- Carries a small diaphragm pump in a plastic housing and keeps its vibration out of the shell.
- Datum: the motor's axis, level, and the face where the square crankcase meets the motor.
- Motor: 34 mm across and 52 mm long, with cooling slots at its rear end that stay open.
- Four housing posts, 6 mm across, stand 7 and 29 mm behind the datum face and 25.6 mm to either side.
- At the posts, ribs support from 1.5 mm below the axis. Washers of 11 mm, screwed down on the posts, sit 1.0 mm above it.
- The housing floor is 20.6 mm below the axis.
- The pump weighs 265 g and sees bumps of 10 g, so 26 N in any direction. Toward the motor's rear, only this part stops the crankcase.
- Indoor use; 20,000 a year.

Nothing hard may join pump and housing, so one rubber piece does both jobs: a tube round the motor and four ears on the posts. EPDM is moulded round a mandrel, which forms the bore.

The bore is 33 mm, 3% under the motor, and grips without a clamp. The tube is 36 mm long from the crankcase's face, so the crankcase butts on its end, and 16 mm of motor with the cooling slots stays bare.

The ears are 3 mm thick in a gap of 2.5 mm. The washers seat on the posts, so the squeeze is always 0.5 mm however hard the screws are driven. A bump puts 6.5 N on each ear on average. Holes of 6.3 mm clear the posts only until the tube is stretched: that carries them 0.4 mm outward, and each post then presses about 0.3 mm into the edge of its hole, which the rubber allows.

The tube is 38 mm outside, a wall of 2.5 mm. A wall of 3.5 mm would be too thick: stretched over the motor, the tube would be 40.8 mm across, which leaves 0.2 mm above the floor, but the squeeze lowers the ears' middle, and the pump with it, by at least 0.25 mm. The tube would then rest on the floor and pass vibration to it. With the wall of 2.5 mm it is 38.9 mm across when stretched and clears the floor by 0.7 mm, even if the pump sinks by the whole 0.5 mm. If the pump sags onto it, rubber still lies between.

CAD program (CadQuery, mm):

```python
"""Pump sleeve. The origin is the middle of the tube, on the motor's axis and 18 mm behind the crankcase's face; x runs toward the crankcase, z up."""

import cadquery as cq

PLAY = 0.15
BIG_BOSS = 6
MOTOR_D = 34
SLEEVE_T, SLEEVE_L, SLEEVE_GRIP = 3, 36, 0.5  # SLEEVE_T is the ears' thickness
SLEEVE_D = 38  # outside of the unstretched tube, which keeps it off the floor when the pump sinks
EAR_X = 11
EAR_Y = 25.6
EAR_W = 11.6
EARS = [(sx * EAR_X, sy * EAR_Y) for sx in (-1, 1) for sy in (-1, 1)]

ears = (
    cq.Workplane("XY")
    .workplane(offset=-SLEEVE_T / 2)
    .pushPoints([(-EAR_X, 0), (EAR_X, 0)])
    .slot2D(2 * EAR_Y + EAR_W, EAR_W, 90)
    .pushPoints(EARS)
    .circle(BIG_BOSS / 2 + PLAY)
    .extrude(SLEEVE_T)
)
tube_end = cq.Workplane("YZ").workplane(offset=-SLEEVE_L / 2)
tube = tube_end.circle(SLEEVE_D / 2).extrude(SLEEVE_L)
bore = tube_end.circle(MOTOR_D / 2 - SLEEVE_GRIP).extrude(SLEEVE_L)  # stretched over the motor

result = ears.union(tube).cut(bore)
```
